A robot's wrist ends in this housing. It pitches ±125° in a fork and carries the gearbox that turns the tool. Origin at the wrist centre: y along the pitch axis, z up, tool below, in mm.

- Pitch gearbox, from +y: flange seat y 66, body 156 reaching y 36, 12 M8 on 174; 3,000 N m peak.
- Tool gearbox, from below: flange seat z −156, body 134 reaching z −132, 16 M6 on 150.
- Near-side support: ball bearing 60 × 85 × 13, y −100 to −87, its inner ring on this part; about 13 kN.
- Two shafts meet in mitre gears at the centre, in oil. Each has two 25 × 47 × 12 bearings, starting at y −44 and −90 toward −y, and at z −58 and −96 downward. Lip seals keep the oil in: 30 × 40 × 7 from y −81 toward −y, and 25 × 47 × 7 from z −110 downward.
- At both limits, buffers 150 below the centre stand 96 from the tool axis.
- The fork leaves radius 128 round the pitch axis.
- Zeroing: the pin of a cartridge on the fork finds a notch in this part at (0, 95, 104.5). A second cartridge, for the tool's axis, sits in this part in an M8 hole that starts at (−79.4, 79.4, −164.7) and runs inward and 45° down.
- Wet chips.
- 150 yearly.

Two gearboxes and a pair of gears have to sit square to each other round one closed oil room. A single sand casting in A356 does that with little weight at the arm's end. It is milled from three sides: both ends of the pitch axis, and below. Two holes come from elsewhere and are drilled in a jig: the oil port from −x, and the cartridge's M8 hole at a slant from above.

Round the pitch axis it is a drum of 112 mm radius, inside the fork's 128. Below hangs a round hand of 96 mm radius, whose sides meet the buffers at ±125°. The flat cast pad on the +x side ends at x 95, 1 mm short of the buffer, so that the round itself lands there. A pad out to x 97 would touch first, about 0.4° early.

On the near side the support bearing sits on a 60 mm journal. One shaft bearing lies inside that journal, in a 47 mm seat, which saves width. The 6.5 mm wall left between them has 1,092 mm², so 13 kN gives 12 MPa of mean shear.

The tool shaft's two bearings share one 47 mm bore, cut in one pass from below, so they line up. A groove below them takes the circlip that holds them in. An M12 × 1.5 port takes the oil plug.

The part in build123d (millimetres):

```python
"""Swing housing."""

import math
from collections import namedtuple
from build123d import *

UP = (0, 0, 1)
DOWN = (0, 0, -1)
LEFT = (0, 1, 0)
RIGHT = (0, -1, 0)
FRONT = (1, 0, 0)
ORIGIN, CUT, COMMON = (0, 0, 0), Mode.SUBTRACT, Mode.INTERSECT
PITCH = {3: 0.5, 4: 0.7, 5: 0.8, 6: 1, 8: 1.25, 10: 1.5, 12: 1.75, 16: 2, 20: 2.5, 24: 3}
CLEARANCE = {3: 3.4, 4: 4.5, 5: 5.5, 6: 6.6, 8: 9, 10: 11, 12: 13.5, 16: 17.5, 20: 22}
HEAD = {3: 5.5, 4: 7, 5: 8.5, 6: 10, 8: 13, 10: 16, 12: 18, 16: 24, 20: 30}
STOCK = 3
LEAD_IN = 0.5
EASY_PLAY = 0.14
PLAY = 0.04
PRESS = 0.015
PLUG_PITCH = 1.5  # of oil plugs to DIN 908, drain unions, and cable glands to EN 60423
ROOM = EASY_PLAY - PLAY  # a large milled seat is so much over its nominal size
RAMP = (1.1, 3)  # the 20 degree lead-in for an O-ring, wide and deep, to ISO 3601-2


def facing(origin, axis=UP, x=None):
    """The plane at origin that looks along axis."""
    axis = Vector(axis).normalized()
    x = Vector(x or (LEFT if abs(axis.X) > 0.7 else FRONT))
    return Plane(origin, x - axis * x.dot(axis), axis)


def polar(radius, angle):
    return radius * math.cos(math.radians(angle)), radius * math.sin(math.radians(angle))


def circle_of(d, count, start=0):
    return [polar(d / 2, start + 360 * k / count) for k in range(count)]


def corners_of(width, height, x=0, y=0):
    return [(x + i * width / 2, y + j * height / 2) for i, j in ((1, 1), (-1, 1), (-1, -1), (1, -1))]


def radial(radius, angle, y, x=0, z=0):
    """A plane that looks outward from an axis along y; its x runs with the angle."""
    (c, s), (u, v) = polar(1, angle), polar(radius, angle)
    return facing((x + u, y, z + v), (c, 0, s), (-s, 0, c))


def tangent(radius, angle, y, way, x=0, z=0):
    """A plane that looks along the circle, with (1) or against (-1) the angle."""
    spoke = radial(radius, angle, y, x, z)
    return facing(spoke.origin, spoke.x_dir * way, LEFT)


CENTRE = [(0, 0)]
Seat = namedtuple("Seat", "plane d height inner fit ramp", defaults=(STOCK, 0, False, False))
Groove = namedtuple("Groove", "plane bore")
Flat = namedtuple("Flat", "plane width height")
Holes = namedtuple("Holes", "plane points d depth kind fine", defaults=("through", 0))
BLIND_KINDS = ("blind", "dowel", "tapped", "notch")


class Bolts(namedtuple("Bolts", "plane points m length grip")):
    """Socket screws whose heads bear on the plane and clamp a thickness of grip."""

    def clear(self):
        return Holes(self.plane, self.points, CLEARANCE[self.m], self.grip)

    def sunk(self, depth):
        return Holes(self.plane.offset(depth), self.points, math.ceil(HEAD[self.m] * 1.07), depth, "flat")

    def tapped(self, through=0):
        depth = through or math.ceil(self.length - self.grip + 2 * PITCH[self.m])
        return Holes(self.plane.offset(-self.grip), self.points, self.m, depth, "tapped through" if through else "tapped")


Reducer = namedtuple("Reducer", "name rated d body hub bore length nose flange_top flange_seat "
                                "case_circle case_count case_m case_screw hub_circle hub_group hub_m hub_thread")
MAIN = Reducer("Main", 7000, 395, 340, 280, 50, 150, 14, 80, 112, 368, 16, 12, 50, 250, (-24, 0, 24), 16, 32)
ELBOW = Reducer("Elbow", 3700, 290, 240, 190, 36, 115, 10, 70, 95, 266, 16, 10, 40, 150, range(0, 120, 15), 12, 25)
WRIST = Reducer("Wrist", 1200, 190, 156, 120, 52, 66, 6, 18, 36, 174, 12, 8, 30, 92, range(0, 120, 24), 10, 19)
HAND = Reducer("Hand", 700, 164, 134, 104, 36, 58, 6, 18, 34, 150, 16, 6, 25, 74, range(0, 120, 24), 8, 17)
IN_OIL = (MAIN, ELBOW)
BEARINGS = {"6005": (25, 47, 12, 36), "6006": (30, 55, 13, 42), "6202": (15, 35, 11, 25), "6805": (25, 37, 7, 31), "6912": (60, 85, 13, 70),
            "6902": (15, 28, 7, 24), "NA4909": (45, 68, 23, 54)}
SEATS = {name: outside - PRESS for name, (_, outside, _, _) in BEARINGS.items()} | {"NA4909": 67.96}  # N7, but P6 for the NA4909
JOURNAL_6912 = BEARINGS["6912"][0] + PRESS  # k5
Circlip = namedtuple("Circlip", "kind groove thickness slot rim")
CIRCLIPS = {15: Circlip("DIN 471", 14.3, 1, 1.1, 2.2), 25: Circlip("DIN 471", 23.9, 1.2, 1.3, 3), 30: Circlip("DIN 471", 28.6, 1.5, 1.6, 3.5),
            47: Circlip("DIN 472", 49.5, 1.75, 1.85, -4.4), 55: Circlip("DIN 472", 58, 2, 2.15, -5), 68: Circlip("DIN 472", 71, 2.5, 2.65, -6.1),
            "H15": Circlip("crescent", 13.2, 1, 1.1, 2.4)}
GAUGE_REACH, GAUGE_LUG, NOTCH_D = 21, 17, 5


def case_bolts(size, plane):
    return Bolts(plane.offset(-size.flange_top), circle_of(size.case_circle, size.case_count, 180 / size.case_count),
                 size.case_m, size.case_screw, size.flange_seat - size.flange_top)


def case_seat(size, plane, face_d, height=STOCK, inner=0):
    """The face, centring bore and tapped holes for a reducer's case."""
    floor = size.length + 3
    return [Seat(plane.offset(-size.flange_seat), face_d, height, size.body),
            Seat(plane.offset(-floor), size.body + ROOM, floor - size.flange_seat, inner, True, size in IN_OIL), case_bolts(size, plane).tapped()]


def port(plane, depth):
    """The M12 x 1.5 hole of an oil plug or a drain union."""
    return Holes(plane, CENTRE, 12, depth, "tapped through", PLUG_PITCH)


def gauge_hole(seat, depth=GAUGE_LUG):
    return Holes(seat, CENTRE, 8, depth, "tapped through")


def notch(seat, frame=Location()):
    """The notch for the cartridge on that seat; frame: where the cartridge's link lies at the axis's zero, seen from the notch's link."""
    return Holes(Plane(frame * seat.offset(-GAUGE_REACH).location), CENTRE, 2, 2, "notch")


def slanted(radius, angle, z, rise):
    """A plane that looks outward from the z axis, and upward by rise; its x runs against the angle."""
    out, up = polar(1, rise)
    return facing((*polar(radius, angle), z), (*polar(out, angle), up), (*polar(1, angle - 90), 0))


A5_FACE = facing((0, 102, 0), LEFT)
A6_FACE = facing((0, 0, -190), DOWN)
PLATE_Y = -102
PLATE_BOSS_Y = -44
SUPPORT = facing((0, PLATE_Y + 2, 0), LEFT)  # the shoulder of the ball bearing that carries the swing housing's near side
JOURNAL_Y = SUPPORT.origin.Y + BEARINGS["6912"][2]
CROSS_SEAL = (30, 40, 7)
HAND_BEARINGS = [facing((0, 0, z), DOWN) for z in (-58, -96)]
SWING_R, HAND_R, HAND_FLAT, HAND_Z, HAND_LIP = 112, 96, 86, (-175, -100), -161
SWING_DRUM = [(0, -105), (34, -105), (34, -85), (66, -85, 4), (66, -62, 4), (SWING_R, -8, 8), (SWING_R, 95), (0, 95)]
SWING_PLUG = radial(SWING_R - 8, 170, 14)
A5_GAUGE = facing((-104.5, 116, 0), LEFT)
A6_GAUGE = slanted(97.5, 135, -179.5, 45).offset(GAUGE_REACH)


def cross_seats(x, inner):
    """A cross shaft's two bearings stand against shoulders from either side, with its seal between them."""
    return [Seat(facing((x, PLATE_BOSS_Y - 12, 0), LEFT), SEATS["6005"], 12, inner, True), Seat(facing((x, PLATE_Y + 12, 0), RIGHT), SEATS["6005"], 12, inner, True),
            Seat(facing((x, PLATE_Y + 21, 0), RIGHT), CROSS_SEAL[1], 9, inner, True)]


SWING_CUTS = [
    *case_seat(WRIST, A5_FACE, WRIST.d + 4, 29, 136), Seat(facing((0, PLATE_Y, 0), RIGHT), 80, inner=37), *cross_seats(0, 37),
    *case_seat(HAND, A6_FACE, HAND.d + 1, 19, 47), Seat(HAND_BEARINGS[0], SEATS["6005"], 71, 40, True), Groove(HAND_BEARINGS[1].offset(12), 47)]
SWING_JIG = [port(SWING_PLUG, 16), notch(A5_GAUGE, Rot(0, 90, 0)), gauge_hole(A6_GAUGE, 19)]


def outline(corners):
    """A sketch through corners (x, y) or (x, y, radius)."""
    with BuildSketch() as sketch:
        Polygon(*[corner[:2] for corner in corners], align=None)
        for x, y, *radius in corners:
            if radius:
                fillet(sketch.vertices().sort_by_distance((x, y, 0))[0], radius[0])
    return sketch.sketch


def rounded(width, height, radius, x=0, y=0):
    return [(u, v, radius) for u, v in corners_of(width, height, x, y)]


def prism(corners, z0, z1, plane=Plane.XY, mode=Mode.ADD):
    extrude(plane.offset(z0) * outline(corners), z1 - z0, dir=plane.z_dir, mode=mode)


def turn(profile, plane=Plane.XY, mode=Mode.ADD, start=0, arc=360):
    """A profile of (radius, height), revolved about the plane's normal."""
    section = plane.location * Rot(0, 0, start) * Plane.XZ.location * outline(profile)
    revolve(section, Axis(plane.origin, plane.z_dir), arc, mode=mode)


def band(r0, r1, z0, z1):
    return [(r0, z0), (r1, z0), (r1, z1), (r0, z1)]


def discs(d, z0, z1, plane=Plane.XY, points=CENTRE, mode=Mode.ADD):
    with Locations(*[plane.location * Pos(x, y, (z0 + z1) / 2) for x, y in points]):
        Cylinder(d / 2, abs(z1 - z0), mode=mode)


def along_y(x=0, z=0):
    return facing((x, 0, z), LEFT)


def pitch_of(holes):
    return holes.fine or PITCH[holes.d]


def drill_depth(holes):
    """How deep a blind hole is drilled, to the shoulder of the point."""
    return holes.depth + (2.5 * pitch_of(holes) if holes.kind == "tapped" else 1)


def drill_size(holes):
    if holes.kind.startswith("tapped"):
        return round(holes.d - pitch_of(holes) + 0.01, 1)
    return round(holes.d, 1) - (0.15 if holes.kind in ("reamed", "dowel") else 0)


def hole_profile(holes):
    r, core, deep = holes.d / 2, drill_size(holes) / 2, drill_depth(holes)
    if holes.kind not in BLIND_KINDS:
        return band(0, r, -holes.depth, 0)
    point = core * math.tan(math.radians(31 if holes.kind == "blind" or holes.kind == "dowel" and holes.d > 14 else 20))
    wall = [(core, -deep), (core, -holes.depth), (r, -holes.depth)] if holes.kind == "tapped" else [(r, -deep)]
    mouth = [(r, r - NOTCH_D / 2), (NOTCH_D / 2, 0)] if holes.kind == "notch" else [(r, 0)]
    return [(0, -deep - point), *wall, *mouth, (0, 0)]


def cutters(cut):
    """The solids that a seat, groove, flat or set of holes takes away."""
    with BuildPart() as tool:
        if isinstance(cut, Flat):
            prism(corners_of(cut.width + 1, cut.height + 1), 0, 4 * STOCK)
        elif isinstance(cut, Seat):
            r, top, (wide, deep) = cut.d / 2, cut.height, RAMP if cut.ramp else (LEAD_IN, LEAD_IN)
            turn([(0, 0), (r, 0), *([(r, top - deep), (r + wide, top)] if cut.fit else [(r, top)]), (0, top)])
        elif isinstance(cut, Groove):
            discs(CIRCLIPS[cut.bore].groove, 0, CIRCLIPS[cut.bore].slot)
        else:
            turn(hole_profile(cut))
    return [cut.plane.location * Pos(x, y) * tool.part.solid() for x, y in (cut.points if isinstance(cut, Holes) else CENTRE)]


def machine(*cuts):
    if cuts:
        add([solid for cut in cuts for solid in cutters(cut)], mode=CUT)


def cast_swing_housing():
    axis = along_y()
    with BuildPart() as room:
        turn([(0, -58), (54, -58, 6), (SWING_R - 14, -4, 6), (SWING_R - 14, 24, 6), (68, 24), (68, 40), (0, 40)], axis)
        prism(rounded(128, 68, 10, 0, -14), HAND_Z[1] - 14, -30)
        discs(68, -70, PLATE_BOSS_Y, axis, mode=CUT)
        discs(66, -130, -50, mode=CUT)
        discs(36, -16, 10, SWING_PLUG, mode=CUT)
    with BuildPart() as housing:
        turn([(0, HAND_Z[0]), (HAND_R - 1, HAND_Z[0]), (HAND_R - 1, HAND_LIP), (HAND_R, HAND_LIP + 1), (HAND_R, HAND_Z[1], 4), (0, HAND_Z[1])])
        prism(corners_of(2 * SWING_R, 2 * HAND_FLAT), *HAND_Z, mode=COMMON)
        prism(rounded(104, 12, 3, 0, 2 - HAND_FLAT), HAND_Z[0], HAND_LIP)
        turn(SWING_DRUM, axis)
        prism([(84, -30, 6), (84, 40, 6), (56, 66, 6), (-56, 66, 6), (-84, 40, 6), (-84, -30, 6), (-66, -63, 6), (66, -63, 6)], HAND_Z[1] - 2, -28)
        prism([(-64, 50), (-8, 50), (-8, SWING_R), (-64, SWING_R - 8, 4)], -11, 11, tangent(0, 72, 0, -1))  # sighting fin
        prism([(-8, -156), (48, -156), (48, -92, 27), (-8, -92, 27)], 74, HAND_R - 1, facing(ORIGIN, FRONT))  # 1 short of the buffer, which the round meets
        prism(rounded(22, 34, 8, 0, -7), -26, 0, A6_GAUGE)
        discs(2 * SWING_R + 40, HAND_Z[0] - 20, HAND_Z[0], mode=CUT)
        add(room.part, mode=CUT)
        discs(24, 0, 12, SWING_PLUG, mode=CUT)
        discs(37, -110, 0, axis, mode=CUT)
        discs(40, HAND_Z[0], 0, mode=CUT)
    return housing.part


with BuildPart() as housing:
    add(cast_swing_housing())
    machine(*SWING_CUTS, *SWING_JIG)
    turn(band(JOURNAL_6912 / 2, 40, PLATE_Y, JOURNAL_Y), along_y(), CUT)  # the support bearing's journal

result = housing.part
```
